- Outer cover round the nose and flanks of a driverless truck's housing. It takes knocks and comes off for service. 200 a year.
- Housing in plan: 756 mm wide at its rear edge, narrowing 2° a side towards a flat nose 607 mm ahead; corner radius 105.
- Datum: u along each flank from the rear edge, z from the floor.
- M6 screws on each flank (u, z): (40, 889), (320, 889), (379, 640), (430, 370), (247, 252), (440, 168).
- Behind each flank a 76 mm opening for a fan or loudspeaker, at u = 277, z = 809.
- A contact block, 176 wide and 162 high, stands through the nose, centred at z = 196. The cover must lift off over it.
- A laser scanner stands ahead of each corner, up to z = 193. The cover must rise 58 mm to pass over both before it comes forwards.
- A toe guard ends at z = 134. A plastic hood shows above the nose, a plastic panel low at the rear of each flank.

Knocks and 200 a year speak for sheet steel: no mould, and a dent can be beaten out. The skirt is one piece of 1.9 mm DC01, about 1,850 mm long in the flat, laser-cut with its holes and vents. Only the two corners are then formed, rolled to 105 mm inside, so the shop needs no tool and there is no seam at the nose.

At the nose it is a band from z = 136, 2 mm above the toe guard, to 330. On the flanks it rises to 905 and takes in the upper screws. The notch for the contact block is open below and 1.5 mm clear at each side, so the skirt can be lifted and drawn off forwards.

Each vent, centred 12 mm behind the middle of its opening, is a 10 mm hole inside three rings of 6 mm slots, four to a ring, so the webs between them keep the sheet stiff. Fine lines, 1 mm wide and 0.3 mm deep, are engraved round the nose and on each flank for looks. Powder coat finishes it. The powder lies about 0.07 mm thick on each wall of a line: it would all but fill one 0.2 mm wide, and leaves these 0.86 mm open. Hands meet the cut edges in service, and sharp ones would cut them, so the edges are broken by 0.4 mm before coating; the model doesn't show the break.

The model, in CadQuery:

```python
"""Skirt. Along a flank x = -250 - u, so the rear edge is at x = -250 and the nose lies toward -x; z is up from the floor."""

import math
import cadquery as cq

T2 = 1.9
CLEAR = {3: 3.4, 4: 4.5, 5: 5.5, 6: 6.6, 8: 9, 10: 11, 12: 13.5, 16: 17.5}  # ISO 273 medium
SIDES = (-1, 1)
CHIN_Z = 330
TOP = 1045
REAR = -250
HALF = 378
TAPER = 2
CORNER = 105
SKIRT_X, SKIRT_LOW, SKIRT_TOP, QUARTER_TOP = -857.2, 136, 905, 637
CREASE_Z, CREASE_END, CREASE = 272, -640, (1, 0.3)  # the crease round the nose is an engraved line, wide enough to stay open under powder coat
QUARTER_SEAM = [(-730, 154), (-408, 263, 384), (-303, QUARTER_TOP)]  # so is the bevel along the quarter panel
VENT = (-515, 809)
VENT_RINGS = (22, 35, 48)
VENT_SLOT = 6
VENT_ARC = 46
HOOD_SCREWS = [(-290, 889), (-570, 889), (-629, 640), (-680, 370)]
QUARTER_SCREWS = [(-497, 252), (-690, 168)]
BLOCK = (176, 162, 30)
BLOCK_Z = 196


def sin(degrees):
    return math.sin(math.radians(degrees))


def cos(degrees):
    return math.cos(math.radians(degrees))


def tan(degrees):
    return math.tan(math.radians(degrees))


def polar(radius, angle):
    return cq.Vector(radius * cos(angle), radius * sin(angle), 0)


def half_width(x, inset=0):
    """Half the housing's width at x, so far inside the hood's skin."""
    return HALF - inset / cos(TAPER) + (x - REAR) * tan(TAPER)


def contour(*corners):
    """A closed outline through corners (x, y), or (x, y, radius) where they are rounded."""
    runs = []
    for k, corner in enumerate(corners):
        here = cq.Vector(*corner[:2])
        back, on = ((cq.Vector(*c[:2]) - here).normalized() for c in (corners[k - 1], corners[(k + 1) % len(corners)]))
        if len(corner) > 2:
            half = math.acos(back.dot(on)) / 2
            reach, rise = corner[2] / math.tan(half), corner[2] / math.sin(half) - corner[2]
            runs.append((here + back * reach, here + (back + on).normalized() * rise, here + on * reach))
        else:
            runs.append((here,))
    outline = cq.Workplane("XY").moveTo(runs[0][0].x, runs[0][0].y)
    for k, run in enumerate(runs):
        if k > 0:
            outline = outline.lineTo(run[0].x, run[0].y)
        if len(run) > 1:
            outline = outline.threePointArc(run[1], run[2])
    return outline.close()


def about_y(*corners):
    """The corners of a right half, and their mirror images."""
    return [*corners, *((-c[0], *c[1:]) for c in corners[::-1] if c[0])]


def facing_front(x):
    return cq.Location(cq.Plane(origin=(x, 0, 0), xDir=(0, -1, 0), normal=(-1, 0, 0)))


def flank():
    """For a plate that lies along the -y side of the housing: its sketch is x, z."""
    way = cq.Vector(cos(TAPER), -sin(TAPER), 0)
    outward = cq.Vector(-sin(TAPER), -cos(TAPER), 0)
    return cq.Location(cq.Plane(origin=cq.Vector(REAR, -HALF, 0) - way * REAR, xDir=way, normal=outward))


CORNER_X = SKIRT_X + CORNER
CORNER_Y = half_width(CORNER_X, CORNER)
CORNER_END = REAR + (CORNER_X - CORNER * sin(TAPER) - REAR) / cos(TAPER)  # along a flank


def corner_length(radius):
    return math.radians(90 - TAPER) * radius


def unrolled(x, radius):
    """How far round from the middle of the nose a place on a flank lies, in a wall whose corners have that mean radius."""
    return CORNER_Y + corner_length(radius) + x - CORNER_END


SKIRT_R = CORNER + T2 / 2
BLOCK_NOTCH = (BLOCK[0] / 2 + 1.5, BLOCK_Z + BLOCK[1] / 2 + 1.5)


def skirt_blank():
    """The flat sheet, before it is rolled round the corners."""
    flanks = [(-735, SKIRT_LOW, 60), (-395, 250, 400), (-286, QUARTER_TOP, 28), (REAR, QUARTER_TOP), (REAR, SKIRT_TOP), (-629, SKIRT_TOP, 52), (-664, 455, 90), (CORNER_END - 135, CHIN_Z, 150)]
    sheet = contour(*about_y((*BLOCK_NOTCH, 9), (BLOCK_NOTCH[0], SKIRT_LOW), *((unrolled(x, SKIRT_R), *rest) for x, *rest in flanks)))
    half = VENT_SLOT / 2
    for s in SIDES:
        sheet = sheet.pushPoints([(s * unrolled(x, SKIRT_R), z) for x, z in HOOD_SCREWS + QUARTER_SCREWS]).circle(CLEAR[6] / 2)
        vent = cq.Vector(s * unrolled(VENT[0], SKIRT_R), VENT[1], 0)
        sheet = sheet.pushPoints([(vent.x, vent.y)]).circle(5)
        for radius in VENT_RINGS:
            for middle in range(45, 360, 90):
                start, end = middle - VENT_ARC / 2, middle + VENT_ARC / 2
                first = vent + polar(radius + half, start)
                sheet = (
                    sheet.moveTo(first.x, first.y)
                    .threePointArc(vent + polar(radius + half, middle), vent + polar(radius + half, end))
                    .threePointArc(vent + polar(radius, end) + polar(half, end + 90), vent + polar(radius - half, end))
                    .threePointArc(vent + polar(radius - half, middle), vent + polar(radius - half, start))
                    .threePointArc(vent + polar(radius, start) + polar(half, start - 90), first)
                    .close()
                )
    return sheet.extrude(T2)


def skirt_corner(blank):
    """The rolled corner at -y, whose upper edge follows the blank's."""
    centre, ribs = cq.Vector(CORNER_X, -CORNER_Y, 0), []
    for angle in range(-3, 94, 6):
        way = cq.Vector(-cos(angle), -sin(angle), 0)
        x = CORNER_Y + math.radians(angle) * SKIRT_R
        line = cq.Edge.makeLine(cq.Vector(x, 200, T2 / 2), cq.Vector(x, 600, T2 / 2))
        high = max(v.Y for v in line.intersect(blank.val()).Vertices())
        ribs.append(cq.Wire.makePolygon([centre + way * (CORNER + r) + cq.Vector(0, 0, z) for r, z in ((-5, 0), (7, 0), (7, high), (-5, high))], close=True))
    return (
        cq.Workplane(cq.Plane(origin=(CORNER_X, -CORNER_Y, SKIRT_LOW), xDir=(-1, 0, 0), normal=(0, 1, 0)))
        .moveTo(CORNER, 0)
        .rect(T2, 400, centered=False)
        .revolve(90 - TAPER, (0, 0), (0, 1))
        .intersect(cq.Solid.makeLoft(ribs))
    )


def skirt_wing(blank):
    """The flat part behind a corner, as it lies on a flank."""
    start = unrolled(CORNER_END, SKIRT_R)
    behind = cq.Workplane("XY").box(1000, 2 * TOP, 4 * T2).translate((start + 500, 0, 0))
    return blank.intersect(behind).translate((CORNER_END - start, 0, 0))


def seam_outline():
    """The engraved line along the quarter panel, at its full width."""
    start, bend, end = (cq.Vector(*spot[:2]) for spot in QUARTER_SEAM)
    up = cq.Vector(0, 0, 1)
    n1, n2 = up.cross(bend - start).normalized(), up.cross(end - bend).normalized()
    mitre = (n1 + n2) * (1 / (1 + n1.dot(n2)))
    left, right = (
        [
            (start + n1 * side).toTuple()[:2],
            (*(bend + mitre * side).toTuple()[:2], QUARTER_SEAM[1][2] - side),
            (end + n2 * side).toTuple()[:2],
        ]
        for side in (CREASE[0] / 2, -CREASE[0] / 2)
    )
    return contour(*left, *right[::-1])


def plan(inset, end):
    """The housing's plan, so far inside the skin, back to end along the flanks."""
    x = REAR + (end - REAR) * cos(TAPER) + inset * sin(TAPER)
    return [(SKIRT_X + inset, half_width(SKIRT_X + inset, inset), CORNER - inset), (x, half_width(x, inset))]


def u_band(outer, inner):
    """The outline between two half outlines and their mirror images; it is open to the rear."""
    corners = outer + inner[::-1]
    return contour(*corners, *((c[0], -c[1], *c[2:]) for c in corners[::-1]))


blank = skirt_blank()
nose = blank.intersect(cq.Workplane("XY").box(2 * CORNER_Y, 2 * TOP, 4 * T2))
seam = seam_outline().extrude(T2).translate((0, 0, T2 - CREASE[1]))
wing = skirt_wing(blank).cut(seam)
crease = (
    u_band(plan(-T2 - 1, CREASE_END), plan(CREASE[1] - T2, CREASE_END))
    .extrude(CREASE[0] / 2, both=True)
    .translate((0, 0, CREASE_Z))
)
skirt = (
    skirt_corner(blank)
    .union(cq.Workplane(obj=wing.val().moved(flank())))
    .mirror("XZ", union=True)
    .union(cq.Workplane(obj=nose.val().moved(facing_front(SKIRT_X))))
    .cut(crease)
)

result = skirt  # cut edges are broken by 0.4 before coating; the break is not drawn
```
